When a suction pool cleaner runs into a wall, this free-turning guard must touch first and roll the head aside. It spins on a 38.6 mm journal, 38 mm long, which leans at 41° to the floor, and its hub stands on the flat face of a nut 0.5 mm below the journal's foot; from the journal's foot, two opposite barbs, 40.1 mm across and 8 mm wide, begin at 38 mm, and a hose spigot of up to 39 mm, over which the guard is pushed on by hand, ends at 78.5 mm, and the guard must reach a vertical wall at least 30 mm before that end. The head pushes at the wall with 20 N, which is 15 N along the journal and 13 N across it; 50,000 a year, for sun, chlorine and parcel post, with 340 mm across as the limit.

To lead the spigot I dish the guard toward the hose: the rim is 292 mm across and stands 42 to 48.5 mm above the hub's foot, which puts it about 60 mm ahead at the wall. Three spokes carry it.

Spokes and rim are channels open toward the hose, with walls of about 3.8 mm, so a two-plate mould makes them without slides. The rim is 10.5 × 6.5 mm with a round back.

The hub runs on six ribs and on an end lip of 39.3 mm bore, which clears the 39 mm spigot and snaps over the 40.1 mm barbs as the hub springs oval. PP bends without cracking, runs well wet and stands chlorine; plain PP turns brittle in the sun, so it must be a pigmented, UV-stabilised grade. Twelve low ribs outside give grip for pushing it on.

Along the journal it is soft: I expect about 22 mm of spring at 15 N between two spokes, which still leaves the rim about 45 mm ahead, and yielding near 27 N. That margin of 1.8 has to be tested. It is no handle.

CAD program (CadQuery, mm):

```python
"""Deflector ring. It rolls along steps and walls and turns the head away. It bears 120 N across the journal; along the journal it springs aside, by 20 at 50 N on a spoke and by 40 at 27 N between two."""

import math
import cadquery as cq

DRAFT = 0.75  # degrees, on walls along a pull
CORE_DRAFT = 0.55  # degrees, in bores
SPIGOT_D = 39
HUB_LENGTH = 38.5
HUB_D = 51
HUB_TOP_D = 53
HUB_BORE, HUB_WALL, HUB_LIP, HUB_RIBS = SPIGOT_D + 0.3, 2.5, 2.5, 6
HUB_GRIPS, HUB_GRIP_WIDTH, HUB_GRIP_HEIGHT = 12, 3, 0.7
HUB_GRIP_TURN = 180 / HUB_GRIPS  # half a pitch off the spokes, so that no rib stands where their walls pass closest to the hub
RING_D, RING_WIDTH, RING_DEPTH, RING_RISE, RING_ROUND = 292, 10.5, 6.5, 42, 3
SPOKES, SPOKE_RISE, SPOKE_DEPTH, SPOKE_TIP_DEPTH = 3, 18.5, 13, 5.2
RING_WALL = 3.8  # of the channels in rim and spokes
SPOKE_KNEE_R, SPOKE_WIDTH, SPOKE_OUTER_WIDTH, SPOKE_FLARE = 84, 14, 20, 15
SPOKE_ROOT_R, SPOKE_ROOT_BLEND = 22, 140


def slope(degrees):
    return math.tan(math.radians(degrees))


def spun(point, degrees):
    """A point in plan, turned about the origin."""
    (x, y), a = point, math.radians(degrees)
    return x * math.cos(a) - y * math.sin(a), x * math.sin(a) + y * math.cos(a)


def inset(points, distance):
    """The corners of a polygon whose sides have moved inward by distance."""
    points = [cq.Vector(p) for p in points]
    sides = [(b - a).normalized() for a, b in zip(points, points[1:] + points[:1])]
    hand = math.copysign(1, sum(a.cross(b).z for a, b in zip(points, points[1:] + points[:1])))
    normals = [cq.Vector(-side.y, side.x) * hand for side in sides]
    return [p + (normals[k - 1] + normals[k]) * (distance / (1 + normals[k - 1].dot(normals[k]))) for k, p in enumerate(points)]


def rounded(corners, distance=0.0):
    """A sketch through (point, corner radius) pairs, inset by distance."""
    points = inset([point for point, _ in corners], distance)
    arcs = []
    for k, (point, (_, radius)) in enumerate(zip(points, corners)):
        back, on = (points[k - 1] - point).normalized(), (points[(k + 1) % len(points)] - point).normalized()
        half = back.getAngle(on) / 2
        reach = radius / math.tan(half)
        arcs.append([point + back * reach, point + (back + on).normalized() * (radius / math.sin(half) - radius), point + on * reach] if radius else [point])
    sketch = cq.Sketch()
    for arc, following in zip(arcs, arcs[1:] + arcs[:1]):
        if len(arc) > 1:
            sketch = sketch.arc(*arc)
        sketch = sketch.segment(arc[-1], following[0])
    return sketch.assemble()


def turned(profile):
    """The solid of a profile of (diameter, height) points about Z."""
    return cq.Workplane("XZ").polyline([(d / 2, z) for d, z in profile]).close().revolve()


def grip_ribs(count, width, profile, way):
    """Ribs round Z whose backs follow a (diameter, height) profile; for their draft they narrow upward (way 1) or downward (-1)."""
    heights = [z for _, z in profile]
    return (
        cq.Workplane("XY", origin=(0, 0, min(heights) if way > 0 else max(heights)))
        .polarArray(max(d for d, _ in profile) / 2 - 3, 0, 360, count)
        .rect(10, width)
        .extrude(way * (max(heights) - min(heights)), taper=DRAFT * 2)
        .intersect(turned(profile))
    )


def dish(lift_at_hub=0.0, lift_at_rim=0.0):
    """The spokes' line from the hub to the rim, as (radius, height) points, lifted off their underside."""
    rim = RING_D / 2 - RING_WIDTH + 1.5
    line = [(HUB_D / 2 - 1, SPOKE_RISE), (SPOKE_KNEE_R - 22, SPOKE_RISE + 1), (SPOKE_KNEE_R + 12, SPOKE_RISE + 9), (rim, RING_RISE + 1)]
    return [(r, z + lift_at_hub + (lift_at_rim - lift_at_hub) * r / rim) for r, z in line]


def dished(lower, upper):
    """The ring of material between two such lines."""
    return cq.Workplane("XZ").spline(lower).lineTo(*upper[-1]).spline(upper[::-1]).close().revolve()


def spoke_star(inward=0.0):
    """The three spokes in plan: broad at the hub, narrow before the knee and shouldered past it."""
    arm = [((SPOKE_KNEE_R - 2, SPOKE_WIDTH / 2), 10 + inward), ((SPOKE_KNEE_R + 8, SPOKE_OUTER_WIDTH / 2), 10 - inward), ((RING_D / 2 + 10, SPOKE_WIDTH / 2), 0)]
    corners = [((x, -y), r) for (x, y), r in arm] + arm[::-1] + [(spun((SPOKE_ROOT_R, 0), 180 / SPOKES), SPOKE_ROOT_BLEND + inward)]
    return rounded([(spun(p, k * 360 / SPOKES), r) for k in range(SPOKES) for p, r in corners], inward)


outer, inner = RING_D / 2, RING_D / 2 - RING_WIDTH
rim_top, lean = RING_RISE + RING_DEPTH, RING_DEPTH * slope(DRAFT)
hub_bore, lip = HUB_D - 2 * HUB_WALL, HUB_LENGTH - HUB_LIP

# Three dished spokes, which flare into the rim and are channels seen from the hose
windows = (
    cq.Sketch()
    .circle(inner + 1)
    .face(spoke_star(), mode="s")
    .vertices()
    .filter(lambda v: math.hypot(v.X, v.Y) > inner)
    .fillet(SPOKE_FLARE)
)
above_rim = cq.Workplane("XY", origin=(0, 0, rim_top + 1))
ring = dished(dish(), dish(SPOKE_DEPTH, SPOKE_TIP_DEPTH)).cut(
    above_rim.placeSketch(windows).extrude(SPOKE_RISE - rim_top - 3, taper=DRAFT)
)
channel = (
    above_rim.placeSketch(spoke_star(RING_WALL - 0.4).circle(inner - 3, mode="i").clean())
    .extrude(SPOKE_RISE - rim_top - 1, taper=DRAFT)
    .intersect(dished(dish(RING_WALL, RING_WALL), dish(2 * SPOKE_DEPTH, 2 * SPOKE_DEPTH)))
)
ring = ring.cut(channel)

# Rim: a round-backed channel
rim = rounded([((inner, RING_RISE), RING_ROUND), ((outer, RING_RISE), RING_ROUND), ((outer - lean, rim_top), 1.5), ((inner + lean, rim_top), 0.6)])
groove = rounded([((inner + RING_WALL + lean, RING_RISE + RING_WALL), 1.2), ((outer - RING_WALL - lean, RING_RISE + RING_WALL), 1.2), ((outer - RING_WALL, rim_top), 0), ((inner + RING_WALL, rim_top), 0)])
ring = ring.union(cq.Workplane("XZ").placeSketch(rim).revolve())
ring = ring.cut(cq.Workplane("XZ").placeSketch(groove).revolve())

# Hub: it has low grip ribs outside, and runs on six ribs and on the lip that snaps over the journal's barbs
ring = ring.union(turned([(0, 0), (HUB_D - 1, 0), (HUB_D, 0.5), (HUB_TOP_D, SPOKE_RISE + 1), (HUB_TOP_D - 0.5, HUB_LENGTH - 0.8), (HUB_TOP_D - 2, HUB_LENGTH), (0, HUB_LENGTH)]))
grip = 2 * HUB_GRIP_HEIGHT
lower_grips = grip_ribs(HUB_GRIPS, HUB_GRIP_WIDTH, [(HUB_D - 2, 1), (HUB_D - 0.2, 1), (HUB_D + grip, 2), (HUB_TOP_D + grip, SPOKE_RISE + 2), (HUB_D - 2, SPOKE_RISE + 2)], -1)
upper_grips = grip_ribs(HUB_GRIPS, HUB_GRIP_WIDTH, [(HUB_D - 2, SPOKE_RISE + 2), (HUB_TOP_D + grip, SPOKE_RISE + 2), (HUB_TOP_D + grip - 0.5, HUB_LENGTH - 2), (HUB_TOP_D - 1, HUB_LENGTH - 1), (HUB_D - 2, HUB_LENGTH - 1)], 1)
for grips in (lower_grips, upper_grips):
    ring = ring.union(grips.rotate((0, 0, 0), (0, 0, 1), HUB_GRIP_TURN))
ring = ring.cut(turned([(0, 0), (hub_bore + 1, 0), (hub_bore + 1 - 2 * lip * slope(DRAFT), lip), (HUB_BORE + 1.6, lip), (HUB_BORE, lip + 1.5), (HUB_BORE, HUB_LENGTH), (0, HUB_LENGTH)]))
ribs = (
    cq.Workplane("XY", origin=(0, 0, lip + 1))
    .polarArray(hub_bore / 2, 0, 360, HUB_RIBS)
    .rect(hub_bore - HUB_BORE + 2, 2.2)
    .extrude(-lip - 1, taper=CORE_DRAFT)
    .intersect(turned([(HUB_BORE + 2.4, 0), (hub_bore + 2, 0), (hub_bore + 2, lip + 1), (HUB_BORE + 0.1, lip + 1), (HUB_BORE + 0.8, 1)]))
)

result = ring.union(ribs)
```
